Keeps a toothed belt on its pulley, and also spaces the pulley from the bearing beside it. Zero is the pulley's side face; positions count outward from it.
- Pulley: 22.7 mm over its teeth, 16 mm wide.
- Belt: 15 mm wide. Its back runs at a radius of 13.1 mm and may rub lightly on the flange.
- Shaft: 10.004 mm, ground.
- Bearing: its side face is at 5.5 mm. The inner ring is 13.8 mm outside and turns with the shaft; the outer ring, which begins at 14 mm, stands still.
- A fixed arm begins at 2.5 mm and has an 18 mm hole round the shaft.
- Up to 800 rpm, dry.
- 1,200 a year.

Everything here is round, so it is turned in one piece from 6061 bar, and the spacer costs no extra part.

The rim is 28 mm in diameter, which stands 0.9 mm above the belt's back. Its inner face is flat as far as the pulley's teeth and then leans away by 0.5 mm, so that a wandering belt is led back instead of being cut by an edge. The rim's outer face is at 1.4 mm, 1.1 mm from the fixed arm. A 19 mm hub behind it ends at 2.2 mm, still 0.3 mm clear.

From there a 13 mm nose passes through the arm's hole and ends at 5.5 mm. It touches only the inner ring, so nothing rubs on the standing one. The bore is 10.03 mm and slides on the ground shaft, with a 0.3 mm lead-in at the pulley's side.

CAD program (build123d, mm):

```python
"""Pulley flange."""

from math import pi
from build123d import *

LEAD_IN = 0.3
HUB_BORE = 10.03
CHEEK_GAP = 21
CHEEK_SHOULDER = 3
BELT_PITCH = 5
BELT_CORD = 0.57
PULLEY_TEETH = 15
PULLEY_W = 16
PULLEY_PITCH_R = PULLEY_TEETH * BELT_PITCH / (2 * pi)
PULLEY_R = PULLEY_PITCH_R - BELT_CORD
Y_BEARING_Z = CHEEK_GAP / 2 + CHEEK_SHOULDER
FLANGE_D, FLANGE_HUB_D, FLANGE_NOSE_D, FLANGE_FLARE, FLANGE_T, FLANGE_HUB = 28, 19, 13, 0.5, 1.4, 2.2
FLANGE_LENGTH = Y_BEARING_Z - PULLEY_W / 2


def rounded(corners, radius):
    """A face through these corners, rounded by one radius or by a radius for each."""
    radii = radius if isinstance(radius, list) else [radius] * len(corners)
    with BuildSketch() as sketch:
        with BuildLine():
            Polyline(*corners, close=True)
        make_face()
        for corner, r in zip(corners, radii):
            if r:
                fillet(sketch.vertices().sort_by_distance((*corner, 0))[0], r)
    return sketch.sketch


def turned(profile):
    """The half section (radius, z) of a round piece, ready to revolve about z."""
    return Plane.XZ * rounded(profile, 0)


FLANGE_PROFILE = [(HUB_BORE / 2 + LEAD_IN, 0), (PULLEY_R, 0), (FLANGE_D / 2, FLANGE_FLARE), (FLANGE_D / 2, FLANGE_T), (FLANGE_HUB_D / 2, FLANGE_T), (FLANGE_HUB_D / 2, FLANGE_HUB),
                  (FLANGE_NOSE_D / 2, FLANGE_HUB), (FLANGE_NOSE_D / 2, FLANGE_LENGTH), (HUB_BORE / 2, FLANGE_LENGTH), (HUB_BORE / 2, LEAD_IN)]

with BuildPart() as flange:
    revolve(turned(FLANGE_PROFILE), Axis.Z)

result = flange.part
```
